On a pedal-driven exercise machine, each crank comes out through a fixed trim disc. The disc's hole is large, so that it can be passed along the crank. This part closes the hole around the turning crank.

- Disc: 2.2 mm thick, with a 62 mm hole. Raised ribs start 46 mm from the centre. The space behind the hole is free.
- Crank: on the disc's axis, tapering from 28 to 25 mm across between 3.8 and 6 mm above the disc's back face. It must turn free.
- The part goes on after the disc, over the crank's free end: an eye 25 mm across and 19 mm thick, then an 18 mm bar with a tight bend.
- Fitted and removed by hand, without tools. Fingers must not get in.
- 40,000 a year, two per machine.

The part has to pass a bent crank and then hold in a thin disc, so it should be soft. I mould it in TPE as a shallow cup with a 32 mm hole. The eye measures 31.4 mm across its corners and just goes through, and the ring flexes round the bend. About 2 mm then remains around the turning crank, too little for a finger.

A flange 70 mm across covers the disc's edge by 4 mm all round and stays clear of the ribs. Behind the disc, a barb stands 0.8 mm beyond the hole's edge. Its sloped lead lets it button in by thumb.

The skirt is about 2 mm thick and hollow inside, so the barb can bend inwards. The same softness lets the barb be pulled out of the mould without slides. The mould parts under the flange. The core inside the skirt must be drawn before the part is pushed out, as the barb has no room to bend inwards until then.

The model, in OpenSCAD:

```openscad
/* Disc hub. A soft ring that buttons into the disc, whose own hole must be wide enough to pass along the crank arm. */

$fn = 180;

DISC_T = 2.2;
DISC_HOLE_R = 31;
HUB_R = 35;
HUB_H = 6;
HUB_HOLE = 32;

neck = DISC_HOLE_R - 0.1;

rim_inset = 0.3;
rim_fillet = 1.5;
fillet_steps = 16;

// The rim leans inwards, so its fillet turns through less than 90 degrees.
rim_lean = atan2(rim_inset, HUB_H - DISC_T);
fillet_x = HUB_R - rim_inset - rim_fillet * (1 - sin(rim_lean)) / cos(rim_lean);
fillet_z = HUB_H - rim_fillet;

module profile() {
    polygon(concat(
        [[HUB_HOLE / 2, HUB_H]],
        [for (i = [0 : fillet_steps])
            let (a = 90 + (rim_lean - 90) * i / fillet_steps)
            [fillet_x + rim_fillet * cos(a), fillet_z + rim_fillet * sin(a)]],
        [
            [HUB_R, DISC_T],
            [neck, DISC_T],
            [neck, -0.2],
            [neck + 0.9, -0.2],
            [neck - 0.3, -3],
            [neck - 1.9, -3],
            [neck - 2.2, HUB_H - DISC_T],
            [HUB_HOLE / 2, HUB_H - DISC_T],
        ]
    ));
}

rotate_extrude() profile();
```
